Each of the head's two cameras sits in a steel tube at one end of the tilt shaft. This part joins tube and shaft; we need 120 a year. Datum: the head's centre plane, z outwards along the shaft.

- Shaft: 20 mm from a shoulder at z = 76.5 to a circlip at z = 107, with a flat 8.5 mm from its axis at z = 95 to 103.
- A 35 mm shaft seal at z = 76 to 83 runs on this part. Its fixed housing ends at z = 83.
- Tube: 316, 110 mm outside, 104 inside, its axis at z = 142. It has a 35.1 mm hole and round it a spot face, 41 mm across, at z = 88. The cut is 1 mm deep, so it is only 21 mm wide across the tube: it leaves two flats, one at each side of the hole along the tube, and between them the tube curves away.

Peak torque is 9 N m. The tube contains gas explosions; its room is under 2 litres, so the fit on the shaft must give at least 12.5 mm of unbroken path. Outdoors, washed down.

It has to weld to a 316 tube and carry a seal lip, so I turn it from 316 bar and part it off. It is 30.5 mm long and fills the space between shoulder and circlip.

The outside is 35 mm, which is both the seal's running size and a fit in the tube's hole. Between them a 40 mm collar, z = 84 to 88, stands on the spot face's two flats. It squares the boss to the tube and takes the weld, 1 mm clear of the seal's housing. Between the flats the collar stands off the tube, by about 2 mm at the hole and 3 mm at its rim. The weld must fill that gap with filler rod, down to the 35 mm outside, and run unbroken all round, or the tube won't contain an explosion.

The bore is plain, 20 mm, with no keyway, because a keyway would open a way for the flame. The torque goes through an M6 set screw on the shaft's flat instead, at z = 99, inside the tube. That leaves about 18 mm of unbroken path before the flat begins. The wall gives the screw 7.5 mm of thread. The bore is finished after welding, since the heat pulls it out of round.

CAD program (build123d, mm):

```python
"""Camera boss. Its plain bore, finished after welding, is the camera's flame path; the set screw lies behind that, inside the camera's room."""

import math
from build123d import *

def polar(radius, angle):
    return (radius * math.cos(math.radians(angle)), radius * math.sin(math.radians(angle)))


CENTRE = [(0, 0)]
EDGE = 0.5  # lead-in on turned edges
KEYED = 20
CAMERA_Y = 142
CAMERA_D = 110
TILT_BOSS_OUT = 83
CAMERA_BOSS_D = 35
CAMERA_BOSS_IN = 76.5
CAMERA_BOSS_OUT = 107
CAMERA_SET = 99
CAMERA_COLLAR_D = 40
CAMERA_SEAT = CAMERA_D / 2 - 1


def steps(start, *runs):
    """Corners (diameter, z) of a stepped line: each run is a diameter and the z at which it ends."""
    starts = [start, *(end for _, end in runs)]
    return [corner for (d, end), z in zip(runs, starts) for corner in ((d, z), (d, end))]


def profile(outside, inside=None, edge=EDGE):
    """The closed half section of a turned piece, with a lead-in on its square outer edges."""
    inside = inside or [(0, outside[0][1]), (0, outside[-1][1])]
    corners, out = [Vector(d / 2, z) for d, z in outside + inside[::-1]], []
    for before, at, after in zip(corners[-1:] + corners, corners, corners[1:] + corners[:1]):
        a, b = at - before, after - at
        if at.X and min(a.length, b.length) > 2.2 * edge and a.normalized().cross(b.normalized()).Z > 0.95:
            out += [at - a.normalized() * edge, at + b.normalized() * edge]
        else:
            out.append(at)
    return [(p.X, p.Y) for p in out]


def section(corners):
    with BuildSketch(Plane.XZ) as half:
        with BuildLine():
            Polyline(*corners, close=True)
        make_face()
    return half.sketch


def discs(places, d, plane):
    with BuildSketch(plane) as flat:
        with Locations(*places):
            Circle(d / 2)
    return flat.sketch


def drill(places, d, start, end, plane=Plane.XY):
    extrude(discs(places, d, plane.offset(start)), amount=end - start, dir=plane.z_dir, mode=Mode.SUBTRACT)


def radial(turn, z=0):
    """A plane on the z axis that faces outward at that angle; its y runs along the axis."""
    return Plane((0, 0, z), x_dir=(*polar(1, turn + 90), 0), z_dir=(*polar(1, turn), 0))


CAMERA_BOSS = profile(
    steps(CAMERA_BOSS_IN, (CAMERA_BOSS_D, TILT_BOSS_OUT + 1), (CAMERA_COLLAR_D, CAMERA_Y - CAMERA_SEAT), (CAMERA_BOSS_D, CAMERA_BOSS_OUT)), steps(CAMERA_BOSS_IN, (KEYED, CAMERA_BOSS_OUT)))

with BuildPart() as boss:
    revolve(section(CAMERA_BOSS), Axis.Z)
    drill(CENTRE, 6, 0, CAMERA_BOSS_D, radial(90, CAMERA_SET))  # tapped M6

result = boss.part
```
